Inside a desk robot's body, one piece must carry the shoulder deck and the drive that turns the head. Datum: the body's axis, table at z = 0, +y to the rear.

- Below: a base at z = 9, with 2.9 mm screws from underneath at (±49.5, ±49.5).
- On the base, both centred on x = 0: a battery bay 44 mm wide at its foot and 43 mm at its top, up to z = 26.8, reaches forward to y = -54; a board 58 mm wide at z = 22, with plugs up to z = 31.6, runs from y = 20 to 86.
- Above: the deck's four 5.8 mm studs end at z = 175, at (±24, -27) and (±27, 27); screws from below.
- Motor: face up at z = 151, shaft at (0, 34.15), M1.6 screws at x = ±4.5. The gear centres matter.
- A wheel of radius 28 turns on the axis; its lowest screw heads are at z = 154.3.
- Drive board, facing down at z = 138, holes at (±29.5, -16).
- Hall switch 4 × 3 × 1.5 at (0, -20.5), on top.
- Leads rise through the middle, and hands must reach the plugs.

Speaker boxes come within 60 mm of the axis. A 50 N push at screen height gives 5.7 N m at the deck. Yearly need: 30,000.

The deck's load is modest: 5.7 N m over studs 54 mm apart is about 105 N, shared by two screws. A hollow ABS tower with 2.4 mm walls carries that and comes off its core easily with 3° of taper. It widens from 84 mm at the top to about 99 mm at the base and stays clear of the speakers.

Arches open all four sides for hands and leads. The rear one is wider and lower, for the board in the base. The front one also lets the battery bay through, with at least 1.5 mm on each side. Small feet at the corners reach out to the base screws.

The top ends at z = 153.4, just under the turning screw heads. Hollow posts rise from it past the wheel, with their screws driven from inside. Only the two posts beside the motor have collars. They are 1.5 mm high with a 6.06 mm bore, and they centre the deck where the gear distance is set. Collars on all four would fight each other. The top also has an 18 mm hole for the leads and a 0.6 mm pocket for the switch.

The model, in CadQuery:

```python
"""Body frame. A tower from the base to the deck, which carries the pan motor and the drive board."""

from math import hypot, radians, tan
import cadquery as cq

WALL = 2.4
INNER_WALL = 2.0
DRAFT = 1.0
ROOT = 0.6
BIG_PILOT = 2.3
BIG_HOLE = 3.2
BIG_BOSS = 5.8
SMALL_PILOT = 1.7
SMALL_BOSS = 4.4
WELL = 6.4
MODULE = 0.8
WHEEL_TEETH = 68
PINION_TEETH = 17
CENTRES = MODULE * (WHEEL_TEETH + PINION_TEETH) / 2
PAN_CENTRES = CENTRES + 0.15  # room for the float of deck, hub, wheel and motor, 0.3 in all
MOTOR_HOLES = [(-4.5, 0), (4.5, 0)]
HALL = (4, 3, 1.5)
PAN_HOME = 20.5
BASE_SEAT = 9
FEET = [(x, y) for x in (-49.5, 49.5) for y in (-49.5, 49.5)]
FRAME_HALF, FRAME_CORNER, FRAME_DRAFT, FRAME_TOP = 42, 12, 3, 153.4
DECK_SCREWS, DECK_JOINT = [(-24, -27), (24, -27), (-27, 27), (27, 27)], 175  # the deck fits one way
DECK_COLLAR, COLLAR_SIZES = 1.5, (BIG_BOSS + 0.26, 10.2)  # two collars centre its posts beside the pinion: height; bore and outside
DRIVE_Y = -22
DRIVE_Z = 138
DRIVE_HOLES = [(-29.5, 6), (29.5, 6)]
PAN_HALL = (0, -PAN_HOME, FRAME_TOP - 0.6)


def turned(profile, places):
    """A profile of (radius, z), turned about an upright axis at each place."""
    solid = cq.Workplane("XZ").polyline(profile).close().revolve(360, (0, 0), (0, 1)).val()
    return cq.Workplane("XY").pushPoints(places).eachpoint(lambda loc: solid.moved(loc))


def bosses(places, d, tip, root, draft=DRAFT):
    """Drafted studs, d across at the tip."""
    return turned([(0, tip), (d / 2, tip), (d / 2 + abs(root - tip) * tan(radians(draft)), root), (0, root)], places)


def bores(places, d, z0, z1):
    return bosses(places, d, z0, z1, 0)


def pilots(places, d, mouth, floor):
    """Drafted pilot holes for thread-forming screws, with a lead-in."""
    way, end = (1 if floor > mouth else -1), d / 2 - abs(floor - mouth) * tan(radians(0.6))
    return turned([(0, mouth), (d / 2 + 0.3, mouth), (d / 2, mouth + 0.4 * way), (end, floor), (0, floor)], places)


def frame_skin(inset=0):
    """The body frame's tapered tower, or the room so far inside it."""
    height = FRAME_TOP - inset - BASE_SEAT
    spread = height * tan(radians(FRAME_DRAFT)) - inset
    side = 2 * (FRAME_HALF + spread)
    outline = cq.Sketch().rect(side, side).vertices().fillet(FRAME_CORNER + spread)
    return (
        cq.Workplane("XY", origin=(0, 0, BASE_SEAT))
        .placeSketch(outline)
        .extrude(height, taper=FRAME_DRAFT)
        .faces(">Z")
        .edges()
        .fillet(WALL + ROOT - inset)
    )


def frame_arch(plane, half, top, length, both=False):
    """An opening between the frame's legs."""
    lean = (top - BASE_SEAT) * tan(radians(FRAME_DRAFT))
    points = [(-half, BASE_SEAT - 1), (half, BASE_SEAT - 1), (half - lean, top), (lean - half, top)]
    outline = cq.Sketch().polygon(points + points[:1]).vertices(">Y").fillet(10)
    return cq.Workplane(plane).placeSketch(outline).extrude(length, both=both)


def deck_cups(inset=0):
    """The hollow posts on which the deck stands: their outside, or so far inside it."""
    return bosses(DECK_SCREWS, WELL + 2 * (INNER_WALL - inset), DECK_JOINT - inset * WALL / INNER_WALL, FRAME_TOP - WALL)


under = FRAME_TOP - WALL
board = [(x, y + DRIVE_Y) for x, y in DRIVE_HOLES]

frame = frame_skin()
for angle in (45, -45):
    frame = frame.union(
        cq.Workplane("XY", origin=(0, 0, BASE_SEAT)).slot2D(2 * hypot(*FEET[0]) + 13, 13, angle).extrude(WALL)
    )
frame = frame.union(bosses(FEET, BIG_BOSS, BASE_SEAT + 10, BASE_SEAT + WALL)).union(deck_cups())

# the roots of the deck's posts
frame = frame.edges(
    cq.selectors.BoxSelector((-30, -30, FRAME_TOP - 0.1), (30, 30, FRAME_TOP + 0.1))
).fillet(ROOT)

frame = (
    frame.cut(frame_skin(WALL))
    .cut(frame_arch("YZ", 24, 118, 60, both=True))
    .cut(frame_arch("XZ", 24, 118, 60))
    .cut(frame_arch("XZ", 33, 62, -60))
    .cut(deck_cups(INNER_WALL))
    .cut(bores(DECK_SCREWS, BIG_HOLE, DECK_JOINT, DECK_JOINT - WALL))
    .union(bosses(DECK_SCREWS[2:], COLLAR_SIZES[1], DECK_JOINT + DECK_COLLAR, DECK_JOINT))
    .cut(pilots(DECK_SCREWS[2:], COLLAR_SIZES[0], DECK_JOINT + DECK_COLLAR, DECK_JOINT))
    .cut(pilots(FEET, BIG_PILOT, BASE_SEAT, BASE_SEAT + 8.4))
    .union(bosses(board, SMALL_BOSS, DRIVE_Z, under))
    .cut(pilots(board, SMALL_PILOT, DRIVE_Z, DRIVE_Z + 10))
)

openings = (
    cq.Workplane("XY", origin=(0, 0, under))
    .circle(9)
    .pushPoints([(7, -PAN_HOME)])
    .slot2D(7, 3)  # the home switch's lead
    .pushPoints([(0, PAN_CENTRES)])
    .circle(2.05)
    .pushPoints([(x, y + PAN_CENTRES) for x, y in MOTOR_HOLES])
    .circle(0.9)
    .extrude(WALL)
)
hall = cq.Workplane("XY").box(HALL[0] + 0.2, HALL[1] + 0.2, 1, centered=(True, True, False)).translate(PAN_HALL)

result = frame.cut(openings).cut(hall)
```
